Inside a wheel motor, a ring of magnets has to be carried on the rotor shaft.

Datum: the shaft's 17 mm shoulder; positive lengths run away from it along the seat.
- Shaft seat 15.03 mm, with a 5 mm wide, round-ended key, 12 mm long. It stands 2 mm proud, its middle at 6.6 mm.
- Magnet ring: bore 51 mm, from -6 to 11 mm, bonded on. Its own steel back carries the magnetic flux.
- A fixed bearing boss, 36 mm across, reaches to -5 mm, inside the ring's end.
- The next fixed wall on the other side is at 21.5 mm.
- Peak torque 3.9 N m, about 1,430 rpm.
- 600 a year.

Since the magnet ring brings its own steel, the hub need not be magnetic, and I turn it from 6061-T6 to keep the rotor light. The seat for the ring is 50.96 mm, which leaves a thin, even film for the adhesive. A 55 mm flange, 1.5 mm thick, stops the ring at 11 mm.

The bore is 15 mm, a press fit of 0.03 mm, and 12.5 mm long, about the key's length. At the peak the key carries 3.9 N m / 7.5 mm = 520 N on 7 x 2 mm, or 37 MPa, which aluminium bears easily.

The ring overlaps the fixed boss by 1 mm, so that end is hollowed out to 44 mm. This leaves 4 mm around the boss and a 3.5 mm wall under the magnets. The keyway is cut through the whole bore.

CAD program (build123d, mm):

```python
"""Rotor hub. The shaft's shoulder lies at z = 4, and the seat runs toward +z; z = 0 is where the stator's iron begins, 2 mm inside the magnet ring's end."""

import math
from build123d import *

MAGNET_BORE = 51
MAGNET_OVER = 2
REAR_IRON = 13
HUB_BORE = 15
ROTOR_KEY, HUB_KEYWAY_R = (5, 12, 3), 9.8  # DIN 6885 width, length, sunk
ROTOR_WEB, ROTOR_FLANGE = 12.5, 1.5
BEARING_BOSS_D = 36


def tan(degrees):
    return math.tan(math.radians(degrees))


def corners(section):
    """A closed lathe section of (diameter, z) or (diameter, z, edge), where edge is a chamfer, or a radius if negative, as (radius, z, arc that leads there)."""
    points, path = [Vector(p[0] / 2, p[1]) for p in section], []
    for k, (point, given) in enumerate(zip(points, section)):
        if len(given) == 2:
            path.append((point.X, point.Y, 0))
            continue
        back, ahead = (points[k - 1] - point).normalized(), (points[(k + 1) % len(points)] - point).normalized()
        leg = given[2] if given[2] > 0 else -given[2] / tan(back.get_angle(ahead) / 2)
        start, end = point + back * leg, point + ahead * leg
        path += [(start.X, start.Y, 0), (end.X, end.Y, 0 if given[2] > 0 else math.copysign(given[2], ahead.cross(back).Z))]
    return path


def section_sketch(section):
    path = corners(section)
    with BuildSketch(Plane.XZ) as sketch:
        with BuildLine():
            for start, end in zip(path, path[1:] + path[:1]):
                if end[2]:
                    RadiusArc(start[:2], end[:2], -end[2])
                else:
                    Line(start[:2], end[:2])
        make_face()
    return sketch.sketch


def hub_ends(iron):
    """Heights at which a rotor hub's bore begins and ends, for a stator with this length of iron."""
    face = iron + MAGNET_OVER + ROTOR_FLANGE
    return face - ROTOR_WEB, face


def rotor_hub_section(iron):
    web, face = hub_ends(iron)
    return [(HUB_BORE, face, 0.5), (MAGNET_BORE + 4, face, 0.3), (MAGNET_BORE + 4, face - ROTOR_FLANGE), (MAGNET_BORE - 0.04, face - ROTOR_FLANGE), (MAGNET_BORE - 0.04, -MAGNET_OVER, 0.5),
            (BEARING_BOSS_D + 8, -MAGNET_OVER, 0.5), (BEARING_BOSS_D + 8, web, -1), (HUB_BORE, web, 0.5)]


iron = REAR_IRON

with BuildPart() as hub:
    revolve(section_sketch(rotor_hub_section(iron)), Axis.Z)
    Box(HUB_KEYWAY_R, ROTOR_KEY[0], 200, align=(Align.MIN, Align.CENTER, Align.CENTER), mode=Mode.SUBTRACT)

result = hub.part
```
